We need the case of a small wheel gearbox for a toy. The same part, turned over, must serve the other side. Take z along the axle and x toward the motor, from the axle's line, mm.

Axes at y = 0: axle (1.5 steel, turning) x = 0; fixed 1.0 steel gear pins, knurled where they are pressed in, at 8.12 and 14.89; motor at 21.66. The motor is 7 across and 16 long, with its face at z = 18 and its shaft toward +z.

The output gear is 13.95 across and starts at z = 16.2. On the middle pin a gear starts at z = 16.2, on the far pin at 17.8. A lid closes the box at z = 19.9 and carries the pins' other ends. The chassis leaves x = −11.9 to 28.4, y = ±7.5 and z from 14.7; within y = ±2 it may go down to z = 13.5, and round the motor further.

Stall gives 40 mN m at the axle, and a side load of about 10 N at its inner end. 200,000 a year.

Centre distances decide whether the gears run well, so one ABS moulding holds the motor, both pins and the axle's inner bearing. Its outline is symmetrical about y = 0 and fits when turned over.

The walls are 1.1 mm thick. Beside the output gear they would not fit: the gear's radius is 6.98 and the limit is 7.5 mm. There I leave the sides open over 8.8 mm.

The motor sits in a cup 8 mm deep. The last 2.8 mm are straight, 0.04 mm larger than the can, and centre it; the drafted rest takes glue. The pins press into holes of 0.988 mm. Bosses end 0.1 mm short of the gears. The axle runs in a 1.56 mm hole and bears over about 1 mm between the chamfers, where 10 N makes 10/(1.5 × 1) = 6.7 MPa.

Two dowels of 1.4 mm and two screw bosses near the ends locate and hold the lid. A fully round boss under the dowel at x = −7.6 would stand up to 0.08 mm out of the slanted wall, just above the floor, which is a small undercut in the mould: its radius there is 1.77 mm, and the wall's outer face is 1.69 mm from its centre. So I cut the boss off inside the wall, and the outer face stays flat.

The model, in OpenSCAD:

```openscad
// Gearbox case.

$fn = 96;
eps = 0.01;
TOUCH_FN = 360;  // facets of the motor's cup and of the bosses that only just touch it

WALL = 1.0;
STIFF_WALL = 1.2;
RIB_ROOT = 1.1;
DRAFT = 1.0;
SLOPE = tan(DRAFT);
FINE = 0.7 * SLOPE;  // draft of posts, bores and gearbox walls
FLOAT = 0.1;  // at each end of a pivot
PIN_GRIP = 0.012;
SEAT_LAND = 2.8;  // the length over which a motor is centred in its cup
GLUE_GAP = 0.04;  // the play across it
PILOT_D = 1.4;
BOSS_D = 3.6;
FLOOR_Z = 2.5;
WHEEL_D = 20;
AXLE_Z = WHEEL_D / 2;
AXLE_D = 1.5;
GEAR_PIN_D = 1;
MODULE = 0.3;
PINION = 9;
WHEEL = 36;
OUTPUT = 45;
BACKLASH = 0.02;
GEAR_PLAY = 0.06;
SECOND_AT = MODULE * (PINION + OUTPUT) / 2 + BACKLASH;
FIRST_AT = SECOND_AT + MODULE * (PINION + WHEEL) / 2 + BACKLASH;
MOTOR_AT = 2 * FIRST_AT - SECOND_AT;
GEAR_W = 1.3;
OUTPUT_W = 1.7;
GEAR_GAP = 0.3;
OUTPUT_Z = 16.2;
PINION_W = OUTPUT_W + GEAR_GAP;
FIRST_Z = OUTPUT_Z + PINION_W + GEAR_W + GEAR_GAP;
CASE_Z = 14.8;
CASE_FLOOR_Z = 15.8;
LID_Z = 19.9;
CASE_HALF = AXLE_Z - FLOOR_Z;
CASE = [
    [-11.8, -3], [-7.6, -CASE_HALF], [26.6, -CASE_HALF], [28.3, -5.6],
    [28.3, 5.6], [26.6, CASE_HALF], [-7.6, CASE_HALF], [-11.8, 3]
];
LID_SCREWS = [[-9.6, 0], [25.8, 4.9]];
LID_DOWELS = [[-7.6, 5], [25.8, -4.9]];
DOWEL_D = 1.4;
SECOND_PIN_Z = 13.8;
DRIVE_MOTOR_D = 7;
DRIVE_MOTOR_Z = 18;
MOTOR_CUP_Z = 10;

// Pivots: x, boss diameter, hole diameter, top
PIVOTS = [
    [0, 4, AXLE_D + GEAR_PLAY, OUTPUT_Z],
    [SECOND_AT, 2.2, GEAR_PIN_D - PIN_GRIP, OUTPUT_Z],
    [FIRST_AT, 3.2, GEAR_PIN_D - PIN_GRIP, FIRST_Z - PINION_W]
];


function box(x0, y0, x1, y1) = [[x0, y0], [x1, y0], [x1, y1], [x0, y1]];

// The inward normal of the side from a to b, for a counterclockwise polygon.
function inward(a, b) = [a.y - b.y, b.x - a.x] / norm(b - a);

// A polygon with every side moved in.
function inset(points, by) =
    let (n = len(points))
    [for (k = [0 : n - 1])
        let (
            p = points[k],
            before = inward(points[(k + n - 1) % n], p),
            after = inward(p, points[(k + 1) % n])
        )
        p + (before + after) * (by / (1 + before * after))];

// A drafted block that has this outline at z0 and narrows toward z1.
module prism(points, z0, z1, slope = SLOPE) {
    n = len(points);
    a = [for (p = points) [p.x, p.y, z0]];
    b = [for (p = inset(points, slope * abs(z1 - z0))) [p.x, p.y, z1]];
    polyhedron(
        points = z0 < z1 ? concat(a, b) : concat(b, a),
        faces = concat(
            [[for (k = [0 : n - 1]) k]],
            [[for (k = [n - 1 : -1 : 0]) n + k]],
            [for (k = [0 : n - 1]) [k, n + k, n + (k + 1) % n]],
            [for (k = [0 : n - 1]) [k, n + (k + 1) % n, (k + 1) % n]]
        )
    );
}

// The cutter of a drafted pocket that is open at z0, with its floor at z1 below.
module pocket(points, z0, z1, slope = SLOPE) {
    prism(inset(points, -slope * eps), z0 + eps, z1, slope);
}

// A boss or a core pin from its root at z0 to its tip at z1, d across at the tip.
// The root runs on by eps, into the floor under a boss or out of the mouth of a hole.
module peg(x, y, z0, z1, d, slope = SLOPE) {
    length = abs(z1 - z0) + eps;
    translate([x, y, z0])
        mirror([0, 0, z1 < z0 ? 1 : 0])
            translate([0, 0, -eps])
                cylinder(h = length, d1 = d + 2 * slope * length, d2 = d);
}

module rod(x, y, z0, z1, d) {
    peg(x, y, z0, z1, d, 0);
}

// The chamfer at the mouth of a hole that runs from z up (way 1) or down (-1).
module lead_in(x, y, z, way, d, size = 0.25) {
    peg(x, y, z, z + way * (size + 0.05), d - 0.1, 1);
}

// A screw's pilot hole from z, upward for a positive depth.
module pilot(x, y, z, depth) {
    peg(x, y, z, z + depth, PILOT_D - 2 * FINE * abs(depth), FINE);
    lead_in(x, y, z, sign(depth), PILOT_D, 0.2);
}

// The bore of a motor's cup: a straight land at the floor centres it, and the drafted rest takes the glue.
module motor_seat(x, floor_z, mouth, d) {
    way = sign(mouth - floor_z);
    rod(x, 0, mouth, floor_z, d + GLUE_GAP);
    peg(x, 0, mouth, floor_z + way * SEAT_LAND, d + 2 * GLUE_GAP);
    lead_in(x, 0, mouth, -way, d + 0.2, 0.2);
}

module shell() {
    difference() {
        prism(CASE, CASE_Z, LID_Z, FINE);
        pocket(inset(CASE, RIB_ROOT), LID_Z, CASE_FLOOR_Z, FINE);
        pocket(box(-4.4, -9, 4.4, 9), LID_Z, CASE_FLOOR_Z);
    }
}

module lid_dowel(x, y) {
    // ends inside the wall, so that none stands out of the slanted one
    intersection() {
        peg(x, y, CASE_FLOOR_Z, LID_Z, DOWEL_D + 2, $fn = TOUCH_FN);
        prism(inset(CASE, 0.3), CASE_Z, LID_Z + eps, FINE);
    }
    hull() {
        rod(x, y, LID_Z, LID_Z + 0.7, DOWEL_D);
        rod(x, y, LID_Z, LID_Z + WALL, DOWEL_D - 0.3);
    }
}

difference() {
    union() {
        shell();
        for (z = [MOTOR_CUP_Z, DRIVE_MOTOR_Z + STIFF_WALL])
            peg(MOTOR_AT, 0, CASE_Z, z, DRIVE_MOTOR_D + 2.2 * WALL, $fn = TOUCH_FN);
        peg(SECOND_AT, 0, CASE_Z, SECOND_PIN_Z, 2.8);
        for (p = PIVOTS)
            rod(p[0], 0, CASE_FLOOR_Z, p[3] - FLOAT, p[1]);
        for (p = LID_SCREWS)
            peg(p.x, p.y, CASE_FLOOR_Z, LID_Z, BOSS_D, $fn = TOUCH_FN);
        for (p = LID_DOWELS)
            lid_dowel(p.x, p.y);
    }

    motor_seat(MOTOR_AT, DRIVE_MOTOR_Z, MOTOR_CUP_Z, DRIVE_MOTOR_D);
    rod(MOTOR_AT, 0, DRIVE_MOTOR_Z, LID_Z, 4);
    for (p = PIVOTS) {
        rod(p[0], 0, SECOND_PIN_Z, p[3], p[2]);
        lead_in(p[0], 0, p[3] - FLOAT, -1, p[2], 0.15);
    }
    for (p = LID_SCREWS)
        pilot(p.x, p.y, LID_Z, CASE_Z - LID_Z - eps);
}
```
